- One sheet of a servo rotor's core, which carries magnets on its outside and their flux inside. Datum: the centre.
- Shaft seat 50.04 mm; a key 14 mm wide stands 3.5 mm out of it.
- Eight magnets in a row, each 32 mm wide, with flat sides and a seat of 45 mm radius. They are glued on and must be placed evenly without a jig.
- Two rows, each on its own 40 mm pack. The second row stands 7.5° round from the first, on the same key.
- 86 Nm peak, up to 4000 rpm, about 140 °C.
- 120,000 a year.

The flux in this core hardly changes as it turns, so thick, plain sheet will do: 1 mm DC01, bonded with varnish into two packs. Solid rings would need their magnet ridges milled, while a progressive die makes them at no extra cost per sheet.

The outside is 90 mm. Eight ridges, 2 mm wide and 0.8 mm high, stand between the magnets. The gap there is about 2.6 mm, so each magnet has about 0.3 mm of play a side and needs no jig.

The offset between rows needs no second die. The keyway stands 3.75° off a pole, so a pack turned over has its poles 3.75° to the other side, 7.5° in all.

The bore is 50 mm, a light press on the shaft, with a keyway 14.1 mm wide. The key carries at most 86 / 0.025 = 3.4 kN. Four 4 mm holes on a 70 mm circle line up the sheets, and fall in place again when turned over.

The model, in FreeCAD:

```python
"""Rotor lamination. The poles stand half the row offset off the keyway, so the second row is the same sheet turned over."""

import FreeCAD as App
import Part
from FreeCAD import Vector

STACKING_HOLE = 4
ROTOR_HOLE_CIRCLE = 70
POLES = 8
CORE_D = 90
CORE_BORE = 50
ROTOR_SHEET = 1
ROW_OFFSET = 7.5
RIDGE_W, RIDGE_H = 2, 0.8
CORE_KEY_W, CORE_KEY_ROOM = 14, 3.8  # DIN 6885 A
KEY_PLAY = 0.1

origin = Vector(0, 0, 0)
axis = Vector(0, 0, 1)

ridge = Part.makeBox(2 * RIDGE_H, RIDGE_W, ROTOR_SHEET, Vector(CORE_D / 2 - RIDGE_H, -RIDGE_W / 2, 0))
ridges = [ridge.rotated(origin, axis, i * 360 / POLES) for i in range(POLES)]
sheet = Part.makeCylinder(CORE_D / 2, ROTOR_SHEET).multiFuse(ridges).removeSplitter()
sheet = sheet.rotated(origin, axis, 180 / POLES + ROW_OFFSET / 2)

sheet = sheet.cut(Part.makeCylinder(CORE_BORE / 2, ROTOR_SHEET))
key_w = CORE_KEY_W + KEY_PLAY
sheet = sheet.cut(Part.makeBox(CORE_BORE / 2 + CORE_KEY_ROOM, key_w, ROTOR_SHEET, Vector(0, -key_w / 2, 0)))

hole = Part.makeCylinder(STACKING_HOLE / 2, ROTOR_SHEET, Vector(ROTOR_HOLE_CIRCLE / 2, 0, 0))
for i in range(4):
    sheet = sheet.cut(hole.rotated(origin, axis, i * 90))

result = sheet
Part.show(result)
```
